A plating bench has three bays side by side, and an upright wall divides each pair. Sizes run back from the plinth's front face (y) and up from the floor (z).

- Below: leak tray, top at z 112. Behind: splash wall at y 740. Above: deck, underside at z 905.
- In front, from the bottom: plinth, back face y 12; toe-space ledge, top z 155, reaching back to y 10; console floor, underside z 645, reaching back to y 48; console back wall, rear face y 50.
- The front doors' inner faces lie at y -50. Magnetic catches of 40 N sit on either face of the wall at z 397.5, each with two M4 screws 28 apart, 22 or 34 behind the doors.
- A leak up to 15 mm deep stays in its bay; a deeper one passes before it reaches 40 mm.
- Acid copper bath, up to 70 °C.
- One piece for both places; 24 a year.

The wall has to stand in acid and join a plastic cabinet on all sides, so it is 12 mm PP sheet, which can be hot-gas welded to its neighbours.

Its outline follows them: up from the tray at y 12, forward over the toe-space ledge, and back under the console floor to y 50. The forward part ends at y -40, which leaves 10 mm to the doors and brings material under the catches.

Four M4 threads go right through, in two rows. Catches on opposite faces use different rows, so their screws never meet, and the same piece serves in both places.

A slot of 120 × 16 mm lies with its lower edge 18 mm above the tray and its upper edge at 34. A small leak stays where its sensor sees it; a large one runs on into the next bay.

A router cuts the stepped outline and the slot from one sheet without any tool of its own.

CAD program (build123d, mm):

```python
"""Partition, drawn lying flat: x runs back from the plinth's front face, y up from the floor, and z through the sheet."""

from build123d import *

WALL = 12
PLINTH_Z = 143
DECK, DECK_T, DECK_Y = 925, 20, 50
DECK_UNDER = DECK - DECK_T
SPLASH_Y = 740
SILL_H = 60
SILL_Z = 40
FRAME_TOP = SILL_Z + SILL_H
FLOOR = FRAME_TOP + WALL
CONSOLE_FLOOR_Z = 645
DOOR_T = 15
DOOR_Y = -57.5
DOOR_Z = 157
DOOR_H = 481
CATCH_PITCH = 28
CATCH_ROWS = (22, 34)
PARTITION_Y = -40
DOOR_MID = DOOR_Z + DOOR_H / 2
SPILL_SLOT, SPILL_Y, SPILL_LIFT = (120, 16), 120, 26
UP, DOWN, FRONT, REAR, LEFT, RIGHT = (0, 0, 1), (0, 0, -1), (0, -1, 0), (0, 1, 0), (-1, 0, 0), (1, 0, 0)
TURNS = {UP: (0, 0, 0), DOWN: (180, 0, 0), FRONT: (90, 0, 0), REAR: (-90, 0, 0), LEFT: (0, -90, 0), RIGHT: (0, 90, 0)}


def at(x=0, y=0, z=0, way=UP):
    """A place whose z axis points that way."""
    return Location((x, y, z), TURNS[way])


def within(frames, *places):
    """The same places in each of the frames."""
    return [frame * place for frame in frames for place in places]


def spaced(count, pitch):
    """A row about zero."""
    return [pitch * (k - (count - 1) / 2) for k in range(count)]


CUT = Mode.SUBTRACT


def boss(d, z0, z1, places=(Location(),), mode=Mode.ADD):
    """A cylinder from z0 to z1 along the axis of each place."""
    with Locations(*within(places, Pos(0, 0, (z0 + z1) / 2))):
        Cylinder(d / 2, z1 - z0, mode=mode)


def bore(d, z0, z1, places=(Location(),)):
    boss(d, z0, z1, places, CUT)


def plate(thickness, *outline):
    """A flat piece with the corners (x, y)."""
    with BuildSketch() as face:
        Polygon(*outline, align=None)
    extrude(face.sketch, thickness, dir=UP)


def slots(length, width, centres, angle=0):
    """Round-ended slots through a flat piece."""
    with BuildSketch() as openings:
        with Locations(*centres):
            SlotOverall(length, width, rotation=angle)
    extrude(openings.sketch, 30, both=True, mode=CUT)


sill = PLINTH_Z + WALL
with BuildPart() as wall:
    plate(WALL, (WALL, FLOOR), (SPLASH_Y, FLOOR), (SPLASH_Y, DECK_UNDER), (DECK_Y, DECK_UNDER),
          (DECK_Y, CONSOLE_FLOOR_Z), (PARTITION_Y, CONSOLE_FLOOR_Z), (PARTITION_Y, sill), (WALL, sill))
    bore(4, 0, WALL, [at(DOOR_Y + DOOR_T / 2 + y, DOOR_MID + z) for y in CATCH_ROWS for z in spaced(2, CATCH_PITCH)])  # M4, for a catch on either face
    slots(*SPILL_SLOT, [(SPILL_Y, FLOOR + SPILL_LIFT)])  # a lost bath of 36 l spreads over all three bays, which hold 50

result = wall.part
```
